Three current transformers measure the motor current in a starter. One part must hold and insulate all three.

Heights are from the heat sink's face, widths from the middle phase:
- Three live copper bars, 10 x 2 mm, at up to 480 V, run parallel to the sink at 0 and ±50 mm, centred 31 mm high. They are pushed through lengthwise after this part is fitted.
- Each bar passes through a wound ring: 23.5 mm outside, 14.5 mm bore, 10 mm long. The rings are to be sealed in cast resin.
- Fixing: two M4 tapped holes in the sink at ±25 mm.
- Three sleeved leads, 2.6 mm thick, must be held off the bars 61 mm high, at -61, 14 and 36 mm.
- Room along the bars: 20 mm, from 8 mm before the tapped holes to 12 mm past them. On the sink, between -46 and -34 mm, a 4 mm thick earth bar ends 6 mm past the holes.
- Flame-retardant, near parts that may reach 95 °C.

Resin needs a cup, so the case is three cups in a row on one 1.5 mm plate, open on one side for pouring. I mould it in flame-retardant glass-filled PA6, which stands the heat of the sink.

Each cup is 25 mm across inside and 14 mm deep overall. The ring sits in it with about 0.6 mm all round for resin. A tube through the middle, with a 1.1 mm wall, insulates the bar from the winding. Its bore is never under 10.7 mm, and the bar measures 10.2 mm over its corners, so it slides through.

The foot is 3 mm thick at the two screws, and a rib joins it to each cup. One slide forms its seat and holes. The foot ends 6 mm past the screws, level with the earth bar's end, so no gap is drawn there. The case can't shift clear of it either, as the plate already stands at the other end of the room. That is a miss: a foot moulded slightly long runs into the earth bar. The foot must end 1 mm shorter, 5 mm past the screws, which still carries 9 mm washers.

Three tabs rise beside the cups to the leads. Each ends in a 2.6 mm hole with a 1.6 mm slot, so a lead is pressed in from above and stays there.

The part in FreeCAD (millimetres):

```python
"""Transformer case. Three ring cups on one plate with a foot.

The origin lies behind the middle cup, on the bar's axis, 31 mm above the sink's face. Y points away from the sink, Z along the bars.
SINK_Z, BAR_LOW, CT_Z and LEAD_Z count from the cabinet's plate, 45 mm behind the sink's face.
"""

from math import radians, tan

import FreeCAD as App
import Part
from FreeCAD import Vector

DRAFT = 0.5
SLOPE = tan(radians(DRAFT))
PHASES = [-50, 0, 50]
SINK_Z = 45
MODULE_H = 30
BAR_T = 2
BAR_LOW = SINK_Z + MODULE_H
CT_Y, CT_DEPTH, CT_WALL, CT_FOOT = -62, 14, 1.5, 3
CT_WINDOW, CT_TUBE, CT_CUP = 10.8, 13.2, 25  # CT window on the 10 x 2 bar
CT_Z = BAR_LOW + BAR_T / 2
CT_SCREWS = [(-25, -70), (25, -70)]
CT_SOCKETS = [(-61, -55), (14, -55), (36, -55)]
LEAD_Z = 106
LEAD_D = 2.6


def span(size, middle=0):
    return middle - size / 2, middle + size / 2


def pad(x, y, z):
    """A rectangle drawn at z[0] and extruded to z[1], narrowing by the draft."""
    wires = []
    for height, inset in ((z[0], 0), (z[1], (z[1] - z[0]) * SLOPE)):
        x0, x1 = x[0] + inset, x[1] - inset
        y0, y1 = y[0] + inset, y[1] - inset
        corners = [(x0, y0), (x1, y0), (x1, y1), (x0, y1), (x0, y0)]
        wires.append(Part.makePolygon([Vector(px, py, height) for px, py in corners]))
    return Part.makeLoft(wires, True, True)


def block(x, y, z):
    return Part.makeBox(x[1] - x[0], y[1] - y[0], z[1] - z[0], Vector(x[0], y[0], z[0]))


def peg(d, z, draft, x):
    """A circle drawn at z[0] and extruded to z[1], narrowing by the draft."""
    height = abs(z[1] - z[0])
    axis = Vector(0, 0, 1 if z[1] > z[0] else -1)
    return Part.makeCone(d / 2, d / 2 - height * tan(radians(draft)), height, Vector(x, 0, z[0]), axis)


def cup_room(x):
    room = peg(CT_CUP, (CT_DEPTH, CT_WALL), DRAFT, x)
    return room.cut(peg(CT_TUBE, (CT_WALL, CT_DEPTH), DRAFT, x))


def clip(x):
    y = LEAD_Z - CT_Z
    body = block(span(7, x), (0, y + 3), (0, CT_WALL))
    body = body.makeFillet(1, [e for e in body.Edges if e.BoundBox.ZLength > CT_WALL / 2])
    body = body.cut(Part.makeCylinder(LEAD_D / 2, CT_WALL, Vector(x, y, 0)))
    return body.cut(block(span(LEAD_D - 1, x), (y, y + 3), (0, CT_WALL)))


drop = SINK_Z - CT_Z
width = 2 * PHASES[2] + 16
plate = block(span(width), (drop, 0), (0, CT_WALL))
clips = [clip(x) for x, _ in CT_SOCKETS]  # clips that keep the leads off the bars
foot = pad(span(width), (drop - 1, drop + CT_FOOT + 8 * SLOPE), (0, CT_DEPTH))
foot = foot.cut(block(span(width + 2), (drop - 2, drop), (-1, CT_DEPTH + 1)))
ribs = [pad(span(CT_WALL, x), (drop + 1, -CT_CUP / 2), (CT_WALL, CT_DEPTH - 2)) for x in PHASES]
cups = [peg(CT_CUP + 2 * CT_WALL + 0.5, (0, CT_DEPTH), 1, x) for x in PHASES]
case = plate.multiFuse(clips + [foot] + ribs + cups).removeSplitter()

for x in PHASES:
    case = case.cut(cup_room(x))
    case = case.cut(peg(CT_WINDOW + 0.2, (0, CT_DEPTH), DRAFT, x))
for x, y in CT_SCREWS:
    case = case.cut(Part.makeCylinder(4.5 / 2, CT_FOOT + 1, Vector(x, drop, CT_Y - y), Vector(0, 1, 0)))

result = case.removeSplitter()
Part.show(result)
```
